A tilting camera cradle hangs between two of these blocks, one at each end of a gimbal's arch. Datum: the tilt axis, where it meets the face toward the cradle.
- The arch's two plates stand 26 mm apart, one on each side of the block. Each has M3 screws 21 mm below and 9 mm above the axis, 5 mm outward of the datum face.
- A 6 x 13 x 5 mm ball bearing goes in from the cradle's side. Its axle has a 4 mm tail that passes on outward.
- On one block an angle sensor sits on the outer face, with M3 screws 13 mm below the axis and 4 mm to either side.
- The same block carries the tilt stop: a buffer on an M4 screw, 21.5 mm below the axis. It takes 172 N sideways, 7 mm from the datum face toward the cradle.
- Belt pull on the bearing: about 100 N.
- One part for both ends; 600 a year.

The stop decides the metal: 172 N at 7 mm tries to lever an M4 screw out of its thread. I mill the block from aluminium 6061-T6, 10 mm thick, and tap that hole right through.

The width is 26 mm, so the block also spaces the arch's plates. It runs from 26 mm below the axis to 13 mm above, which takes in the stop and leaves 6.5 mm of wall over the bearing.

The bearing seat is bored to 12.99 mm for a light press and is 5 mm deep. Behind it a 10.5 mm hole leaves a shoulder for the outer ring only, and lets the axle's tail through. Four M3 threads enter from the sides, 7 mm deep, and miss both the seat and the stop's hole. Both blocks get the sensor's threads, so there is no left and right.

The part in FreeCAD (millimetres):

```python
"""Pivot block. From the tilt axis; the bearing goes in at z = 0, the face toward the cradle."""

import FreeCAD as App
import Part
from FreeCAD import Vector

M3 = 3
M3_CORE = 2.5
M4 = 4
BLOCK_TAP = 7
TAP_RUN_OUT = 1.5
ARCH_GAP = 26
STOP_R = 21.5
PIVOT_T, PIVOT_FROM, PIVOT_TO, PIVOT_SCREW_ZS = 10, -26, 13, (-21, 9)
TILT_BEARING, PIVOT_SHOULDER_D = (6, 13, 5), 10.5
BEARING_SEAT = TILT_BEARING[1] - 0.01
POT_SCREWS = [(-4, -13), (4, -13)]


def tapped(depth, point, way):
    """The room of a blind M3 hole, from point along way."""
    return [
        Part.makeCylinder(M3 / 2, depth, point, way),
        Part.makeCylinder(M3_CORE / 2, depth + TAP_RUN_OUT, point, way),
    ]


pivot = Part.makeBox(ARCH_GAP, PIVOT_TO - PIVOT_FROM, PIVOT_T, Vector(-ARCH_GAP / 2, PIVOT_FROM, 0))

seat = BEARING_SEAT / 2
cuts = [
    Part.makeCone(seat + 0.3, seat, 0.3),
    Part.makeCylinder(seat, TILT_BEARING[2]),
    Part.makeCylinder(PIVOT_SHOULDER_D / 2, PIVOT_T),
]
for s in (-1, 1):
    for y in PIVOT_SCREW_ZS:
        cuts += tapped(BLOCK_TAP, Vector(s * ARCH_GAP / 2, y, PIVOT_T / 2), Vector(-s, 0, 0))
for x, y in POT_SCREWS:
    cuts.append(Part.makeCylinder(M3 / 2, PIVOT_T, Vector(x, y, 0)))
cuts.append(Part.makeCylinder(M4 / 2, PIVOT_T, Vector(0, -STOP_R, 0)))

for tool in cuts:
    pivot = pivot.cut(tool)

result = pivot.removeSplitter()
Part.show(result)
```
